An arc chute stands beside the top contact of a fuse cutout, and this part holds it there. It also brings the chute its current, 50 A for a fraction of a second at each opening.

Datum: the arm bolt's axis, at the top face of a copper shelf.
- Shelf: two M5 bolts, 13.5 and 32.5 mm in front of the datum and 37 mm to the side.
- Chute: two plastic shells close on a vertical plane 50 mm to the side. Their rear edge is 40 mm in front of the datum. Between them, open to that edge, is a seat 65.6 mm high, 18 mm deep and 3 mm wide, with its middle 51 mm above the datum.
- Two 5 mm rivets through the shells, 9.5 mm inside that edge and 24.5 mm above and below the seat's middle.
- Two 3 mm rivets for the arc contacts, 10.5 mm inside the edge and 5 mm above and below.
- Side load from a stray hook stick: 50 N on the edge, level with the seat's middle.
- Weather: outdoors. Quantity: 20,000 a year.

The current lasts only a fraction of a second, so the bracket need not be copper. Mild steel, 3 mm thick, gives 96 mm² of section and is cheaper and stiffer. It is blanked, bent once and galvanised.

The foot is 32 mm wide and turns toward the shelf, with its two bolts 13 mm from the chute's plane. That leaves room for the bolt heads beside the bend.

The upright plate ends in a tongue, 65 mm high and 18 mm deep, which fills the seat between the shells. It sets the chute's height and keeps it upright. Fore and aft the rivets hold it, as the seat has no end wall. The arc contacts are riveted to the same tongue, one on each face, and need no wire.

A 50 N side push bends the foot most at its bolt holes: 50 N x 51 mm / 31.5 mm³ = 81 MPa, a third of yield. Holes are pierced 0.2 mm larger to allow for the zinc. The tongue grows some 0.15 mm thicker, and the shells spring apart by as much.

The model, in build123d:

```python
"""Chute bracket.

The origin is on the chute's rear edge, at the middle of the seat: 40 mm in front of the brief's datum, 51 above it and 50 to the side.
x runs forward, y up and z sideways, away from the arm bolt.
ARM_Z, BOLT_X, CHUTE_X and CHUTE_Z are measured from the middle of the cutout's insulator.
"""

from build123d import *

ARM_Z = 178
ARM_T = 10
BOLT_X = 73
ARM_FACE = ARM_Z + ARM_T
ZINC = 0.2  # added to close holes that are galvanised
CONTACT_T = 2
HOOD_T = 3
STRAP_T = 4
SHELF_BOLTS, SHELF_HOLE = [(13.5, -37), (32.5, -37)], 5.3
CHUTE_X, CHUTE_OFFSET, CHUTE_Z = 113, 50, 248
CHUTE_RIVETS, STRIP_RIVETS = [(9.5, 24.5), (9.5, -24.5)], [(10.5, 5), (10.5, -5)]
CHUTE_HOLE = 5.2
SMALL_HOLE = 3.2
BRACKET_T, BRACKET_REAR, BRACKET_FRONT, BRACKET_FOOT = 3, -33, -1, 24
BRACKET_BASE = ARM_FACE + CONTACT_T + HOOD_T + STRAP_T + BRACKET_T / 2 - CHUTE_Z
BRACKET_PATH = [(BRACKET_BASE + 12, 0), (BRACKET_BASE, 0), (BRACKET_BASE, -BRACKET_FOOT)]
BRACKET_HOLES = [(BOLT_X + x - CHUTE_X, BRACKET_BASE, -y - CHUTE_OFFSET) for x, y in SHELF_BOLTS]
TONGUE_L, TONGUE_W = 18, 65  # between the shells
BRACKET_HEAD = [(BRACKET_FRONT, -TONGUE_W / 2), (TONGUE_L, -TONGUE_W / 2, 2), (TONGUE_L, TONGUE_W / 2, 2), (BRACKET_FRONT, TONGUE_W / 2), (-3, 34), (BRACKET_REAR, 34, 20)]
SIDE = Rot(90, 0, 0)  # turns a hole's axis from z to y, to pass through the foot


def outline(corners):
    """A polygon with rounded corners."""
    face = Face(Wire.make_polygon([corner[:2] for corner in corners]))
    for x, y, radius in (corner for corner in corners if len(corner) == 3):
        face = face.fillet_2d(radius, [face.vertices().sort_by_distance((x, y, 0))[0]])
    return face


def bent_strip(path, thickness, radius, width):
    """A strip along a path in XZ, with this inner radius at its bends."""
    with BuildPart() as strip:
        with BuildSketch(Plane.XZ):
            with BuildLine():
                FilletPolyline(path, radius=radius + thickness / 2)
            trace(line_width=thickness)
        extrude(amount=width / 2, both=True)
    return strip.part


knee = BRACKET_PATH[0][0]
with BuildPart() as bracket:
    with Locations(Pos((BRACKET_REAR + BRACKET_FRONT) / 2, 0) * Rot(0, 0, 90)):
        add(bent_strip(BRACKET_PATH, BRACKET_T, BRACKET_T, BRACKET_FRONT - BRACKET_REAR))
    with BuildSketch():
        add(outline([(BRACKET_REAR, knee), (BRACKET_FRONT, knee), *BRACKET_HEAD]))
        with Locations(*CHUTE_RIVETS):
            Circle((CHUTE_HOLE + ZINC) / 2, mode=Mode.SUBTRACT)
        with Locations(*STRIP_RIVETS):
            Circle((SMALL_HOLE + ZINC) / 2, mode=Mode.SUBTRACT)
    extrude(amount=BRACKET_T / 2, both=True)
    with Locations(*[Pos(hole) * SIDE for hole in BRACKET_HOLES]):
        Hole((SHELF_HOLE + ZINC) / 2)

result = bracket.part
```
